This head closes the filtering stage of a photoresist pump and carries the filter's bowl. Heights are from the top of the stage's flexible film.

- The film, free over Ø83 and 0.25 mm thick, rises 8.1 mL into the head.
- A retainer, Ø86 bore and 3 high, centres and seats the head. An O-ring of 2 mm cord lies on the film inside it.
- A hand ring, Ø86 bore, comes over the head from above and presses down at 7.5.
- Two M10 x 1 tube stubs, collars Ø13.5, lie level at 24.5 and seat 41.2 from the axis, 48° apart. The front one serves the film's chamber, the rear one the bowl.
- The cartridge stands at 36. The bowl, Ø78 outside and Ø72 inside, starts at 46 and never comes off.

Worst pressure 8.6 bar, lifting 5.0 kN. Resist contains NMP. 300 a year.

Chamber, ports and bowl floor share one block of 316L, so no joint lies between them.

The dish underneath is 4 mm deep and holds 9.8 mL, against the film's 8.1. Its R35 edge strains the rolling film by only 0.25 / 70 = 0.36%. A Ø7 well rises from the middle, where the dish is highest and air collects, to the front port. A second Ø7 hole, 24 mm off the axis, joins the rear port to the bowl. The first well ends 7.9 mm below the bowl's floor.

The body is Ø84, so the ring passes. At 41.2 from the axis a Ø15 spot face cuts clean all round for each stub.

The flange is 4.5 mm thick. At its root, 5.0 kN is 18.5 N per mm: 6 x 18.5 x 3.6 / 4.5² = 20 MPa.

The bowl is welded on. The rim there is 3 mm thick like the bowl, so both melt alike, and a 1 mm pilot centres it. Turned and milled, it is electropolished after welding.

The part in build123d (millimetres):

```python
"""Filter head. z = 0 is the top of the film; LAND_Z is its height in the pump."""

from math import radians, tan
from build123d import *

PORT_THREAD = (10, 1)
RING_Z = 155.5
RING_H = 15
RING_LIP = 3
LAND_Z = 160
RETAINER_T = 3
RETAINER_BORE = 86
DISH_D, DISH_EDGE_R, DISH_FLOOR_D, DISH_FLOOR_R, DISH_H = 76, 35, 35, 110, 4  # 9.8 mL, and 83 across where its edge runs out
RIM_GROOVE_W = 2.65
RIM_GROOVE_H = 1.55
HEAD_FLANGE_D, HEAD_FLANGE_TOP = 100, RING_Z + RING_H - RING_LIP - LAND_Z
FIT = 0.06  # play of a spigot in its register
POINT = 0.3  # length of a 118 degree drill's point, in diameters
HEAD_D, HEAD_TOP, WELD_Z = 84, 203, 206
BOWL_D = 78
BOWL_BORE = 72
BOWL_FLOOR = 196
WELD_RELIEF_D, WELD_RELIEF_W = 77, 0.9  # under the seam's lip
WELD_PILOT_D, WELD_PILOT_H = 75, 1  # centres the bowl, and melts into the seam
SIDE_PORT_Z, FRONT_PORT, REAR_PORT = 184.5, -20, 28
FEED_HOLE_R, WELL_D, WELL_PAST = 24, 7, 1.5  # upright holes that meet the side ports' passages
PASSAGE = 6
PORT_MOUTH_D = 10.9
PORT_MOUTH = 2
PORT_TAP = 9
PORT_DEPTH = 10.5
PORT_LEAD_D = 11.5  # the O-ring's lead-in
SPOT_D = 15
SIDE_SEAT = 41.2
BASE = (Align.CENTER, Align.CENTER, Align.MIN)
TOP = (Align.CENTER, Align.CENTER, Align.MAX)
FLIP = Rot(180, 0, 0)


def lift(z):
    return Pos(0, 0, z)


def turn(angle):
    return Rot(0, 0, angle)


def outward(angle, rise=0):
    """Points z away from the upright axis: so many degrees round from +x, and so many above level."""
    return turn(angle) * Rot(0, 90 - rise, 0)


SIDE_PORTS = {angle: lift(SIDE_PORT_Z - LAND_Z) * outward(angle) * lift(SIDE_SEAT) for angle in (FRONT_PORT, REAR_PORT)}
SIDE_PASSAGES = {FRONT_PORT: SIDE_SEAT, REAR_PORT: SIDE_SEAT - FEED_HOLE_R}
FEED_HOLE = turn(REAR_PORT) * Pos(FEED_HOLE_R, 0, BOWL_FLOOR - LAND_Z)


def profile(*corners):
    """Half section of a round piece, from its (radius, z) corners; a third number rounds the corner."""
    with BuildSketch(Plane.XZ) as section:
        Polygon(*[corner[:2] for corner in corners], align=None)
        for r, z, *rounded in corners:
            if rounded:
                fillet(section.vertices().sort_by_distance((r, z))[0], *rounded)
    return section.sketch


def drilling(d, depth):
    """A blind hole down from z = 0, with the drill's point."""
    with BuildPart() as part:
        revolve(profile((0, 0), (d / 2, 0), (d / 2, -depth), (0, -depth - POINT * d)), Axis.Z)
    return part.part


def port(sink=0):
    """A straight-thread port down from z = 0, with an O-ring's seat in its mouth; sink makes that seat so much longer."""
    d, pitch = PORT_THREAD
    with BuildPart() as part:
        Cone(0, PORT_LEAD_D / 2, PORT_LEAD_D / 2 / tan(radians(30)), align=TOP)
        Cylinder(PORT_MOUTH_D / 2, sink + PORT_MOUTH, align=TOP)
        Cylinder(d / 2, sink + PORT_TAP, align=TOP)
        Cylinder((d - pitch) / 2, sink + PORT_DEPTH, align=TOP)
    return part.part


def dish():
    """The hollow on either side of a diaphragm, up from z = 0. The film rolls onto its edge, and can lie in it without yielding."""
    r = RETAINER_BORE / 2
    with BuildPart() as part:
        revolve(profile((0, -1), (r, -1), (r, 0), (DISH_D / 2, 0, DISH_EDGE_R), (DISH_FLOOR_D / 2, DISH_H, DISH_FLOOR_R), (0, DISH_H)), Axis.Z)
    return part.part


def head_foot():
    """Corners of a head's spigot and flange. It seats on the retainer only: the dish takes its underside just clear of the film.

    The O-ring lies in a step of the spigot, and the retainer's bore backs it against the pressure."""
    r, spigot, step = HEAD_FLANGE_D / 2, RETAINER_BORE / 2 - FIT, RETAINER_BORE / 2 - RIM_GROOVE_W
    return [(0, 0), (step - 0.2, 0), (step, 0.2), (step, RIM_GROOVE_H), (spigot, RIM_GROOVE_H), (spigot, RETAINER_T),
            (r - 0.3, RETAINER_T), (r, RETAINER_T + 0.3), (r, HEAD_FLANGE_TOP - 0.5), (r - 0.5, HEAD_FLANGE_TOP)]


r, wall, relief, bore, pilot = HEAD_D / 2, BOWL_D / 2, WELD_RELIEF_D / 2, BOWL_BORE / 2, WELD_PILOT_D / 2 - FIT
top, lip, floor, ports = (z - LAND_Z for z in (HEAD_TOP, WELD_Z, BOWL_FLOOR, SIDE_PORT_Z))
with BuildPart() as part:
    revolve(profile(*head_foot(), (r, HEAD_FLANGE_TOP), (r, top - 0.5), (r - 0.5, top),
                    (relief, top), (relief, top + WELD_RELIEF_W), (wall, top + WELD_RELIEF_W), (wall, lip - 0.6), (wall - 0.6, lip),
                    (pilot, lip), (pilot, lip + WELD_PILOT_H), (bore, lip + WELD_PILOT_H), (bore, floor + 3), (bore - 3, floor), (0, floor)), Axis.Z)
    add(dish(), mode=Mode.SUBTRACT)
    for angle, place in SIDE_PORTS.items():
        with Locations(place):
            Cylinder(SPOT_D / 2, 2, align=BASE, mode=Mode.SUBTRACT)
            add(port(), mode=Mode.SUBTRACT)
            add(drilling(PASSAGE, SIDE_PASSAGES[angle]), mode=Mode.SUBTRACT)
    with Locations(FLIP):  # from the chamber to the front port
        add(drilling(WELL_D, ports + WELL_PAST), mode=Mode.SUBTRACT)
    with Locations(FEED_HOLE):  # from the rear port to the bowl
        add(drilling(WELL_D, floor - ports + WELL_PAST), mode=Mode.SUBTRACT)

result = part.part
```
